- Job: the main plate of a small indoor robot. Drives and cells hang under it; a circuit board and an upper deck stand on it.
- Datum: plate centre, x forward, y left, in mm.
- Deck: four M4 rods at (±74, ±52.5), with 12 mm washers.
- Two drives, at +y and −y: M3 screws at (±13, ±47), and 3.2 mm pegs, 2 mm high, at (±20, ±36). Peg spacing along x can differ from the plate's by 0.24 mm either way.
- Circuit board above: M3 standoffs at (±63, ±38). Nothing may rise under it at the pegs.
- Leads: pairs of 1.2 mm wires at (0, ±13) and (44, −36). Tie heads of 4.7 × 5 mm must not pull through.
- Cell box, 68 × 64 mm, taped below at (44, 0).
- Tyres stand beyond y = ±66.5 and rise past the plate's underside.
- Load: 7.4 N between the rods when the robot is lifted.
- One a year.

Everything here is a hole pattern in a flat plate, so I laser-cut it from ABS sheet, which is tough enough around clamped nuts.

At 165 × 122 mm, the rod washers lie 2.5 mm inside the edges and the tyres clear the sides by 5.5 mm. With 7.4 N at the middle of the 148 mm rod span, bending stress is 7.4 × 148 / 4 / 127 = 2 MPa. The 2.5 mm thickness also hides the 2 mm pegs.

Each drive gets one round 3.4 mm peg hole and one 4.4 × 3.4 mm slot along x. The hole locates the drive, the slot squares it, and its 0.6 mm of room each way covers the 0.24 mm difference in spacing. Two round holes would give only 0.2 mm each way between them, and could bind.

The wire holes are 4 mm: a pair of leads passes and a tie head doesn't. Rod holes are 4.5 mm and screw holes 3.4 mm.

The part in build123d (millimetres):

```python
"""Base plate."""

from build123d import *

M3_HOLE, M4_HOLE = 3.4, 4.5
PLATE_L, PLATE_W, PLATE_R = 165, 122, 0.5
BASE_T = 2.5
ROD_X = 74
ROD_Y = 52.5
MOTOR_HOLE_Y, SUPPLY_HOLE_X, SUPPLY_HOLE_Y, WIRE_HOLE_D = 13, 44, -36, 4  # for the leads
PEG_X = 20
PEG_Y = 36
PEG_SLOT_L = M3_HOLE + 1  # one peg of a drive sits in a hole, the other in a slot that points at it
DRIVE_SCREW_X, DRIVE_SCREW_Y = 13, 47
DRIVER_SCREW_X = 63
DRIVER_SCREW_Y = 38


def corners(x, y):
    return [(-x, -y), (x, -y), (x, y), (-x, y)]


RODS = corners(ROD_X, ROD_Y)
DRIVE_SCREWS = corners(DRIVE_SCREW_X, DRIVE_SCREW_Y)
DRIVER_SCREWS = corners(DRIVER_SCREW_X, DRIVER_SCREW_Y)
MOTOR_HOLES = [(0, MOTOR_HOLE_Y), (0, -MOTOR_HOLE_Y)]
PEG_HOLES, PEG_SLOTS = corners(PEG_X, PEG_Y)[::2], corners(PEG_X, PEG_Y)[1::2]
BASE_HOLES = {M3_HOLE: DRIVE_SCREWS + PEG_HOLES + DRIVER_SCREWS, M4_HOLE: RODS, WIRE_HOLE_D: [*MOTOR_HOLES, (SUPPLY_HOLE_X, SUPPLY_HOLE_Y)]}
BASE_SLOTS = [(PEG_SLOT_L, M3_HOLE, PEG_SLOTS)]  # length along x, width, places
length = PLATE_L
width = PLATE_W
thickness = BASE_T
holes = BASE_HOLES
slots = BASE_SLOTS

with BuildPart() as part:
    with BuildSketch():
        RectangleRounded(length, width, PLATE_R)
        for d, places in holes.items():
            with Locations(*places):
                Circle(d / 2, mode=Mode.SUBTRACT)
        for slot_l, slot_w, places in slots:
            with Locations(*places):
                SlotOverall(slot_l, slot_w, mode=Mode.SUBTRACT)
    extrude(amount=thickness)

result = part.part
```
